Design the arm that carries one front motor of a quadcopter. Its root is clamped between two flat plates, 8 mm apart. Datum: centre line and mid-point between front and rear motors, mm, x outward, y aft.

- Motor: centre (162, -132); four M3 screws on a 19 mm circle, the first 31.5° from x towards y. A screw head 5.7 mm across stands 1 mm down from the middle of its base.
- Root: M3 screws at (32, -141), (37, -101.5), (14.5, -152) and (9.5, -92.5). The plates support the arm out to about x = 40. The opposite arm begins at x = 0.
- Ahead of y = -157 the space belongs to the nose.
- Thrust is 35 N upward. Knocks come from the side.
- Three motor leads run inward on top, in a tube 8.6 mm wide.
- Dealers replace arms singly, so few variants are wanted. The shop cannot take conductive dust.
- 4,000 a year, half for each side.

The plates set the thickness at 8 mm; the plan shape is free. I rout it from phenolic laminate, which is cheap to replace and gives no conductive dust.

Two struts run from the motor to root screws about 40 mm apart, so a side knock becomes push and pull along them. They are 11 and 7 mm wide at the plates and taper to about 8 and 6 mm. Thrust gives 35 x 125 / (18.7 x 8²/6) = 22 MPa at the root, against about 100. The wider strut carries the lead tube.

Stiffness is modest: at 7 GPa the motor rises nearly 5 mm at full thrust.

The seat has four lobes, one round each motor screw, and a 7.5 mm hole clears the screw head in the middle. All holes are plain, so the same piece turned over fits the other side. The root stops 0.2 mm short of the centre line.

The part in build123d (millimetres):

```python
"""Front arm."""

import math
from build123d import *

MOTOR_X, MOTOR_Y = 162, 132
ARM_T = 8
FRONT_STRUT = 166.5
M3_HOLE = 3.2
LOBE_SCREWS = [(32, -141), (37, -101.5), (37, -1.5), (32, 69)]
CAGE_X = 14.5
STEP_Y = -152
BRACKET_X, BRACKET_Y = 9.5, -92.5
FRONT_ARM_SCREWS = [*LOBE_SCREWS[:2], (CAGE_X, STEP_Y), (BRACKET_X, BRACKET_Y)]
MOTOR_PCD, MOTOR_RELIEF = 19, 7.5  # four M3 on a 19 circle
SEAT_CORNER, SEAT_FLANK, SEAT_R = 11.2, 9.6, 3.5  # the four-lobed motor seat
ROOT_GAP = 0.2  # half the seam between two arms
FRONT_ARM_LEAD = [(144, -124, 8), (42, -98, 0), (12, -88, 3), (ROOT_GAP, -88, 1), (ROOT_GAP, -100, 1), (40, -109, 0), (143, -132, 1.1),
                  (38, -138, 0), (31, -136.5, 3), (20, -139, 8), (9.5, -147, 3), (9.5, -156, 2), (19.5, -156, 1), (24, -147.5, 12), (36, -145.5, 0), (146, -137.5, 8)]


def polar(r, degrees):
    return r * math.cos(math.radians(degrees)), r * math.sin(math.radians(degrees))


def turned(point, degrees, about=(0, 0)):
    c, s = polar(1, degrees)
    return about[0] + point[0] * c - point[1] * s, about[1] + point[0] * s + point[1] * c, *point[2:]


def outline(corners):
    """A face through corners (u, v) or (u, v, radius)."""
    if sum(a[0] * b[1] - a[1] * b[0] for a, b in zip(corners, [*corners[1:], corners[0]])) < 0:
        corners = corners[::-1]
    points, ends, edges = [Vector(c[0], c[1]) for c in corners], [], []
    for k, corner in enumerate(corners):
        p, r = points[k], corner[2] if len(corner) > 2 else 0
        a, b = (points[k - 1] - p).normalized(), (points[(k + 1) % len(points)] - p).normalized()
        half = math.acos(max(-1, min(1, a.dot(b)))) / 2
        back = r / math.tan(half)
        ends.append((p + a * back, p + (a + b).normalized() * (r / math.sin(half) - r) if r else None, p + b * back))
    for k, (start, middle, end) in enumerate(ends):
        if middle is not None:
            edges.append(Edge.make_three_point_arc(start, middle, end))
        edges.append(Edge.make_line(end, ends[(k + 1) % len(ends)][0]))
    return Face(Wire(edges))


def motor_holes(at, heading):
    return [turned((MOTOR_PCD / 2, 0), heading + 45 + 90 * k, at) for k in range(4)]


at = (MOTOR_X, -MOTOR_Y)
heading = FRONT_STRUT
corners = FRONT_ARM_LEAD
screws = FRONT_ARM_SCREWS
way = 1

c, f = SEAT_CORNER, SEAT_FLANK
seat = [(c - 2, c, SEAT_R), (0, f, 6), (-c, c, SEAT_R), (-f, 0, 6), (-c, -c, SEAT_R), (0, -f, 6), (c - 2, -c, SEAT_R)]
with BuildPart() as part:
    with BuildSketch():
        add(outline([*corners, *[turned(p, heading, at) for p in seat[::way]]]))
        with Locations(at):
            Circle(MOTOR_RELIEF / 2, mode=Mode.SUBTRACT)
        with Locations(*motor_holes(at, heading), *screws):
            Circle(M3_HOLE / 2, mode=Mode.SUBTRACT)
    extrude(amount=ARM_T)

result = part.part
```
